Inside a robot's forearm a hollow shaft takes the drive from a spur gear at the elbow to a bevel gear at the wrist. A second, thinner shaft turns inside it. Positions are in mm from the spur gear's rear face.

- Spur gear, 30 mm bore: 0 to 18.5. Bevel gear, 30 mm bore: 903 to 916.5. Both take 4 mm keys. Shims set the bevel gear's mesh: 1 mm between it and the bearing, 0.5 mm between it and its snap ring.
- Outer bearings, 30 mm bore: 18.5 to 25.5, 193 to 206 and 889 to 902. The last one locates the shaft; the others float.
- Inner shaft's bearings: 21 × 5 mm at −3 and at 915, and 18 × 4 mm at 457, which is pushed in from one end and floats.
- Around it near the spur gear: a sleeve with a 32 mm bore.
- 8.5 N m at peak, 3,000 rpm, 5 to 45 °C.
- 300 a year.

Torque hardly matters here: 8.5 N m gives about 2 MPa in a 30 mm tube with an 18 mm bore. Whirling does. Between the two large bearings, 696 mm apart, the tube whirls at about 8,700 rpm, far above 3,000.

The middle bearing must slide 460 mm along the bore, so the whole bore has to be true. I buy thick C45 cylinder tube already honed to 18 H8, cut it to 923 mm and bore only the two 21 mm seats, 5 mm deep, at its ends.

Outside, one diameter of 30 mm runs from end to end, which allows centreless grinding. Instead of shoulders there are three snap-ring grooves: one outside each gear, and one behind the locating bearing.

The keyseats are 4 mm wide, 12 long and 2.5 deep, closed at both ends. They leave 3.5 mm of wall over the bore. They start 4.5 mm from the tube's ends, so they hardly overlap the inner bearings' seats.

The part in FreeCAD (millimetres):

```python
"""Drive tube. z = 0 is its end at the elbow, 3 mm behind the spur gear's rear face, and z runs toward the wrist."""

import math
import FreeCAD as App
import Part
from FreeCAD import Vector

FOREARM = 1015  # from the elbow's origin to the wrist centre; the spur gear's rear face lies at 64 on the same scale
X = Vector(1, 0, 0)
Z = Vector(0, 0, 1)
KEY = {4: (1.5, 1.8), 6: (2.5, 2.8), 8: (3, 3.3), 10: (3, 3.3)}  # DIN 6885 by width: stands out of the shaft, depth in the hub


def level(z):
    return App.Placement(Vector(0, 0, z), App.Rotation())


def seat(place, d, depth, lead):
    """A bore into the face at the placement, with its lead-in."""
    hole = Part.makeCylinder(d / 2, depth, Vector(0, 0, 0), -Z)
    mouth = Part.makeCone(d / 2 + lead, d / 2, lead, Vector(0, 0, 0), -Z)
    return hole.fuse(mouth).transformed(place.toMatrix())


class SnapRing:
    """A snap ring without lugs, SW for a shaft. z = 0 is the face that bears on the work."""

    def __init__(self, d, groove_d, thick, wide, edge=1.5):
        self.d = d
        self.groove_d = groove_d
        self.wide = wide
        self.slot = thick + 0.1
        self.end = thick + edge  # from the work to the shaft's end

    def groove(self, place):
        outside = Part.makeCylinder(self.groove_d / 2 + self.wide, self.slot)
        bore = Part.makeCylinder(self.groove_d / 2, self.slot)
        return outside.cut(bore).transformed(place.toMatrix())


SW30 = SnapRing(30, 29, 1.5, 2.3)


def down(z):
    return App.Placement(Vector(0, 0, z), App.Rotation(X, 180))


SHIM, RING_SHIM = 1, 0.5


class Mitre:
    """A straight bevel gear for 1 : 1. z = 0 is the cones' apex; the hub runs from the back of the teeth on."""

    def __init__(self, module, teeth, hub, floor):
        self.back = math.ceil(module * teeth / 2 + 1.6 * module / math.sqrt(2))
        self.ring_z = floor - RING_SHIM  # the snap ring before its shim
        self.seat = self.back + hub + SHIM  # the bearing or shoulder behind its shim


LARGE_MITRE = Mitre(2.5, 26, 12, 34.5)
J5_GEAR_Z = 64
B6701 = (12, 18, 4)
B6801 = (12, 21, 5)
B6006 = (30, 55, 13)
DRIVE_TUBE = (30, B6701[1], J5_GEAR_Z - SW30.end, FOREARM - LARGE_MITRE.ring_z + SW30.end)  # outside, bore (honed H8), from, to
TUBE_RING_Z = FOREARM - LARGE_MITRE.seat - B6006[2]
SHAFT_KEY, KEY_IN = (4, 12), 4.5  # width and length; from the shaft's end


def gear_seat(snap_ring, end):
    """The groove and the keyseat for a gear at a shaft's end, which looks outward and has the key on its x."""
    width, long = SHAFT_KEY
    r = width / 2
    x = snap_ring.d / 2 + KEY[width][0] - width
    top, bottom = -KEY_IN - r, -KEY_IN - long + r
    slot = Part.Wire([
        Part.Arc(Vector(x, r, top), Vector(x, 0, top + r), Vector(x, -r, top)).toShape(),
        Part.LineSegment(Vector(x, -r, top), Vector(x, -r, bottom)).toShape(),
        Part.Arc(Vector(x, -r, bottom), Vector(x, 0, bottom - r), Vector(x, r, bottom)).toShape(),
        Part.LineSegment(Vector(x, r, bottom), Vector(x, r, top)).toShape(),
    ])
    keyseat = Part.Face(slot).extrude(X * width)
    return [snap_ring.groove(end * level(-snap_ring.end)), keyseat.transformed(end.toMatrix())]


def keyed_shaft(snap_ring, length, bore, stops):
    """A shaft along z with a gear's seat at each end, and a groove under each of the stops."""
    shaft = Part.makeCylinder(snap_ring.d / 2, length)
    shaft = shaft.makeChamfer(0.5, [e for e in shaft.Edges if isinstance(e.Curve, Part.Circle)])
    shaft = shaft.cut(Part.makeCylinder(bore / 2, length))
    tools = gear_seat(snap_ring, down(0)) + gear_seat(snap_ring, level(length))
    tools += [snap_ring.groove(down(z)) for z in stops]
    for tool in tools:
        shaft = shaft.cut(tool)
    return shaft


_, bore, start, end = DRIVE_TUBE
part = keyed_shaft(SW30, end - start, bore, [TUBE_RING_Z - start])
for face in (down(0), level(end - start)):
    part = part.cut(seat(face, *B6801[1:], lead=0.3))

result = part.removeSplitter()
Part.show(result)
```
